This pipe carries water at 100 bar down beside a car to seven or fewer jets, each a fan 300 mm wide at the car, which must wet the side without gaps from a top jet 1,780 mm to a lowest jet 240 mm above the floor. It starts in a 35 mm socket that faces down, 233 mm from the arm's spindle and 2,154 mm above the floor, and must hang upright 529 mm from the spindle along the car's lower body, down to 185 mm, where a plug is welded into its open end; above about 1.4 m the car's side leans inward. A 16 mm foam pipe follows it 31 mm behind, the jets push it away from the car with 105 N in all, detergent and water are always present, and 300 are needed a year.

Six jets over 1,540 mm would stand 308 mm apart, wider than their fans, so there are seven, 240 to 260 mm apart in height. Each has a 10 mm hole on the side toward the car, where a threaded boss is welded on.

The pipe is bent from 304 tube, 35 x 4 mm, and passivated after welding. Pressure stresses the wall with 10 MPa x 27 / 8 = 34 MPa. The jets bend the root with 105 N x 1.126 m = 118 N·m, or 43 MPa.

From the socket the pipe drops straight, leans out at 40 degrees to gain distance, then at 19 degrees along the car's leaning upper side, and ends upright. The two upper jets sit on the 19 degree length and so face the windows squarely. All three bends have the same 90 mm radius, so one former makes them.

The model, in CadQuery:

```python
"""Leg pipe; x counts from the arm's spindle, and z from a level 2,180 mm above the floor."""

import math
import cadquery as cq

PIPE_D = 35
PIPE_WALL = 4
PIPE_R = 90
BOSS_HOLE = 10
LEG_ROOT_X, LEG_ROOT_Z, LEG_KNEE_Z, LEG_ANGLES, LEG_X, LEG_BOTTOM = 233, -26, -105, (40, 19), 529, -1995
LEG_ELBOW_X = 345
LEG_JETS = (-400, -640, -900, -1160, -1420, -1680, -1940)


def tan(degrees):
    return math.tan(math.radians(degrees))


def leg_corners(top=None):
    """The corners of the leg's centre line in x and z; from a height on the slant if one is given."""
    first, second = LEG_ANGLES
    elbow_z = LEG_KNEE_Z - (LEG_ELBOW_X - LEG_ROOT_X) / tan(first)
    tail = [(LEG_X, elbow_z - (LEG_X - LEG_ELBOW_X) / tan(second)), (LEG_X, LEG_BOTTOM)]
    if top:
        return [(LEG_ELBOW_X + (elbow_z - top) * tan(second), top), *tail]
    return [(LEG_ROOT_X, LEG_ROOT_Z), (LEG_ROOT_X, LEG_KNEE_Z), (LEG_ELBOW_X, elbow_z), *tail]


def on_leg(z):
    """A plane on the leg's centre line at that height: its normal is the way of the jets, its x runs up the pipe."""
    lean = math.radians(LEG_ANGLES[1] if z > leg_corners()[3][1] else 0)
    x = leg_corners(z)[0][0] if lean else LEG_X
    return cq.Plane(
        origin=(x, 0, z),
        xDir=(-math.sin(lean), 0, math.cos(lean)),
        normal=(-math.cos(lean), 0, -math.sin(lean)),
    )


d = PIPE_D
wall = PIPE_WALL
corners = leg_corners()
jets = LEG_JETS

path = cq.Wire.makePolygon([cq.Vector(x, 0, z) for x, z in corners]).fillet(PIPE_R)

pipe = (
    cq.Workplane("XY", origin=(LEG_ROOT_X, 0, LEG_ROOT_Z))
    .circle(d / 2)
    .circle(d / 2 - wall)
    .sweep(path)
)
for z in jets:
    pipe = pipe.cut(cq.Workplane(on_leg(z)).circle(BOSS_HOLE / 2).extrude(d))

result = pipe
```
